- Backbone inside a pipette's handle. Heights from the handle's foot.
- Handle: bore 23 mm wide; four ribs in two pairs, 2.8 mm between the ribs of a pair at the top, inner faces 9.6 mm from the axis, tops at 24.5, undersides at 13.5 mm.
- Below: a dosing cone clamps against -9.5 mm by an M14 x 1 ring, centred by a 7.86 mm spigot, 0.5 high.
- Inside: springs of 7.5 and 9.8 mm seated at -8; a 10.9 mm stop sleeve that must land at 2.5; an M12 x 0.75 ring, 8.5 to 17.05; a piston stem of 5.7 mm.
- Rear: trim pinion at 19 mm, outer face 9.9 mm out; head 7, neck 5.55, O-ring 1 mm.
- Front: an ejector slides past, the backs of its straps 7.9 mm from the axis; its ring, 15.4 mm inside, runs round the tube.
- Above: counter plates at 26 and 55.6 and a nut at 81.2, slotted 9.16, 7.16 and 5.16 wide from 8.3 mm outward; nut pins 1.5 mm at 84.6, 9.95 mm out. The lower plate has a 12.4 mm spigot, 0.5 long, below it.
- A lid snaps on at 98 mm.
- 50 N down at the stop, 50 N up at the cone.
- Steam, 121 °C. 50,000 yearly.

Every height that sets the dose hangs on this piece, so I make it one moulding in PPS-GF40, stiff and stable in steam.

A tube holds the springs, with a step at 2.5 mm for the sleeve and the M12 thread above it. The bore widens upward, so one core unscrews out of the top. The neck outside carries M14 x 1, and a recess 0.6 mm deep in its end centres the cone.

A plate 1.5 mm thick fills the handle's bore behind the ejector and stands on the ribs. Its edge clears the tapering bore by 0.1 mm a side. With only 0.02 mm, less than the scatter of two mouldings, it could jam above the ribs and keep the hooks from snapping. The nut fills the bore higher up and goes in with the frame, so I ask its designer for the same 0.1 mm a side. Two hooks snap under the ribs with 0.2 mm of room. Each bends about 0.7 mm over at least 9.2 mm of free length: 1.5 x 1.15 x 0.7 / 9.2² = 1.4% strain at most, near this brittle grade's limit, so the snap is to be tested.

Two arms, 1.9 mm thick, rise to 100.5 mm. They step from 9 to 7 to 5 mm wide, so gear plate and nut each find a shoulder at their own height. Notches near the top take the lid. A boss at the rear houses the pinion and squeezes its O-ring.

CAD program (FreeCAD, mm):

```python
"""Frame."""

import math
import FreeCAD as App
import Part
from FreeCAD import Vector

DRAFT = 0.6
LEAN = math.tan(math.radians(DRAFT))
ROOM = [(13.5, 11.2, 11.2, 11.6, 2.2, 2.1), (29, 11.6, 11.9, 12.6, 2.4, 2.1), (50, 11.85, 12.35, 12.8, 2.4, 2.2),
        (70, 12.05, 12.6, 13, 2.4, 2.3), (92, 12.25, 12.8, 13.2, 2.4, 2.3), (118, 12.5, 13.05, 13.45, 2.4, 2.3)]
LEDGE_X, LEDGE_Z, SNAP_ROOM = 9.7, ROOM[0][0], 0.2  # ribs that carry the frame, and the room under them for its barbs
BLOW_OUT = 4
LEAD = 0.75
TURNS = 18
OVERRUN = 0.6  # spare travel of the volume screw at each end, for the scatter of its stops
FLANGE_T = 1.5
NECK_END, FLOOR, SECOND_STOP, SHELF, ARM_TOP = -9.5, -8, 2.5, 26, 100.5
NECK_D, NECK_THREAD, ARM_IN, ARM_OUT, LUG_OUT, CATCH = 14, 5.5, 8.4, 10.3, 11.5, 0.6  # M14 x 1
ARM_W = (9, 7, 5)  # the arms step in under the gear plate and under the nut
PLATE_T = 1.5
PLATE_FRONT = -7.7
SPIGOT_R = 6.2
STOP_R = 5.45
STOP_L = 2
STEM_R = 2.75
FIRST_STOP = SECOND_STOP + BLOW_OUT + STOP_L
PIN_D = 1.5
SEAT_THREAD = 12
SEAT_L = 6
KEY_Z = 19
KEY_Y = 6.3
KEY_D = 7
KEY_NECK = 5.55
KEY_L = 3.6
KEY_HEAD = 1.1
RING_PITCH = 6
DRUM_L = 9.8
END_FLOAT = 0.3
LAY_PIN_L = 8
COUNTER_Z = SHELF + PLATE_T
DRUM_Z = COUNTER_Z + 3 * RING_PITCH
GEAR_Z = DRUM_Z + DRUM_L + END_FLOAT
CUP_Z = GEAR_Z + LAY_PIN_L + END_FLOAT
LOW_STOP = CUP_Z + 1.1
SCREW_Z = LOW_STOP + TURNS * LEAD + OVERRUN
NUT_Z = SCREW_Z + FLANGE_T + OVERRUN
EAR_H = 5
NUT_PIN_X, NUT_PIN_Z = (ARM_IN + LUG_OUT) / 2, 3.4
CAP_D = 18
CUP_R = 3.9
REGISTER_L = 0.6
FRAME_FLAT = 11.9


def section(z, half, front, back, full_front, full_back, grow=0):
    """A rounded outline about the axis."""
    points = []
    for k in range(24):
        t = math.radians(15 * k - 90)
        c, s = math.cos(t), math.sin(t)
        reach, full = (back + grow, full_back) if s > 0 else (front + grow, full_front)
        r = (abs(c) ** full + abs(s) ** full) ** (-1 / full)
        points.append(Vector((half + grow) * r * c, reach * r * s, z))
    curve = Part.BSplineCurve()
    curve.interpolate(Points=points[21:] + points[:21], PeriodicFlag=True, Parameters=[float(k) for k in range(25)])
    return Part.Wire([curve.toShape()])


def eased(rows):
    """The rows with their corners cut twice, so that a loft flows through them."""
    for _ in range(2):
        rows = [rows[0], *([p + f * (q - p) for p, q in zip(a, b)] for a, b in zip(rows, rows[1:]) for f in (0.25, 0.75)), rows[-1]]
    return rows


def row_at(rows, z):
    a, b = next((a, b) for a, b in zip(eased(rows), eased(rows)[1:]) if b[0] >= z)
    return [p + (q - p) * (z - a[0]) / (b[0] - a[0]) for p, q in zip(a, b)]


def polygon(points):
    return Part.Face(Part.makePolygon([*points, points[0]]))


def turned(*points):
    """Revolves (radius, height) points about the axis."""
    return polygon([Vector(r, 0, z) for r, z in points]).revolve(Vector(0, 0, 0), Vector(0, 0, 1), 360)


def prism(points, half):
    """Extrudes an (x, z) polygon to both sides of the XZ plane."""
    return polygon([Vector(x, -half, z) for x, z in points]).extrude(Vector(0, 2 * half, 0))


def drafted_prism(points, half):
    """A prism that narrows by the draft to both sides of the XZ plane; its points run up the inside first."""
    middle = [Vector(x, 0, z) for x, z in points]
    inset = []
    for a, b, c in zip(middle[-1:] + middle[:-1], middle, middle[1:] + middle[:1]):
        u, v = (b - a).normalize(), (c - b).normalize()
        inset.append(b + (v - u) * (half * LEAN / u.cross(v).y))
    faces = []
    for y in (-half, half):
        end = [p + Vector(0, y, 0) for p in inset]
        faces.append(polygon(end))
        faces += [polygon([middle[k - 1], middle[k], end[k], end[k - 1]]) for k in range(len(end))]
    return Part.Solid(Part.Shell(faces))


def cross_hole(diameter, z, x=0):
    return Part.makeCylinder(diameter / 2, 2 * CAP_D, Vector(x, -CAP_D, z), Vector(0, 1, 0))


def bulkhead(z, thickness):
    """A plate that fills the handle's bore at a level, behind the ejector."""
    plate = Part.Face(section(z, *row_at(ROOM, z)[1:], grow=-0.1)).extrude(Vector(0, 0, thickness))  # room for the scatter of two mouldings
    return plate.common(Part.makeBox(2 * CAP_D, FRAME_FLAT - PLATE_FRONT, thickness + 2, Vector(-CAP_D, PLATE_FRONT, z - 1)))


def frame_bore():
    guide, thread, end = STEM_R + 0.3, SEAT_THREAD / 2, FIRST_STOP + SEAT_L - 0.5
    return turned((0, NECK_END + REGISTER_L), (guide, NECK_END + REGISTER_L), (guide, FLOOR), (5, FLOOR), (5.11, SECOND_STOP), (STOP_R + 0.08, SECOND_STOP),
                  (STOP_R + 0.14, FIRST_STOP - 1), (thread, FIRST_STOP - 1), (thread, end), (thread + 0.12, end + 0.3), (SPIGOT_R + 0.05, SHELF), (0, SHELF))


def frame_register():
    """The recess in the neck's end that centres the cone by its spigot."""
    return turned((0, NECK_END), (CUP_R + 0.25, NECK_END), (CUP_R + 0.07, NECK_END + 0.2), (CUP_R + 0.07, NECK_END + REGISTER_L), (0, NECK_END + REGISTER_L))


under, barb = SHELF - PLATE_T, LEDGE_Z - SNAP_ROOM
neck = turned((0, NECK_END), (NECK_D / 2, NECK_END), (NECK_D / 2, NECK_END + NECK_THREAD + 0.5), (6.5, NECK_END + NECK_THREAD + 1), (6.5, 0.5),
              (7.45, 2), (7.45, under), (0, under))
steps = [[(ARM_IN, under + 0.5), (ARM_IN, top + LEAN * width / 2), (ARM_OUT, top + LEAN * width / 2), (ARM_OUT, under + 0.5)]
         for top, width in zip((GEAR_Z, NUT_Z), ARM_W[1:])]
head = [(ARM_IN, NUT_Z - 3), (ARM_IN, ARM_TOP - 1), (ARM_IN + 0.4, ARM_TOP), (ARM_OUT - 0.3, ARM_TOP), (ARM_OUT, ARM_TOP - 1),
        (ARM_OUT, ARM_TOP - 2.5), (ARM_OUT - CATCH, ARM_TOP - 2.5), (ARM_OUT - CATCH, ARM_TOP - 5.5), (ARM_OUT, ARM_TOP - 5.5),
        (ARM_OUT, NUT_Z + EAR_H + 3), (LUG_OUT, NUT_Z + EAR_H), (LUG_OUT, NUT_Z + 1), (ARM_OUT, NUT_Z - 3)]
hook = [(ARM_IN, under), (ARM_IN, barb - 2.7), (9.4, barb - 2.7), (LEDGE_X + 0.6, barb - 0.7), (LEDGE_X + 0.6, barb),
        (LEDGE_X - 0.15, barb), (LEDGE_X - 0.15, under)]
key = [(9, under), (9, under - 2), (10.6, under - 2), (10.9, under - 1.5), (10.9, under)]  # between the handle's ribs
arms = [drafted_prism(arm, width / 2) for arm, width in zip([*steps, head], ARM_W)]
arms += [prism(hook, 3), prism(key, 1.36)]
arms += [arm.mirror(Vector(0, 0, 0), Vector(1, 0, 0)) for arm in arms]

boss, inward = Vector(0, KEY_Y + KEY_L - 0.1, KEY_Z), Vector(0, -1, 0)
frame = bulkhead(under, PLATE_T).multiFuse([neck, *arms, Part.makeCone(4.55, 4.65, 5, boss, inward)]).removeSplitter()
for tool in (
    cross_hole(PIN_D, NUT_Z + NUT_PIN_Z, NUT_PIN_X),
    cross_hole(PIN_D, NUT_Z + NUT_PIN_Z, -NUT_PIN_X),
    frame_bore(),
    frame_register(),
    Part.makeCylinder(KEY_D / 2 + 0.08, KEY_HEAD + 1.2, boss, inward),
    Part.makeCylinder(KEY_NECK / 2 + 0.06, 6, boss, inward),
):
    frame = frame.cut(tool)

result = frame.removeSplitter()
Part.show(result)
```
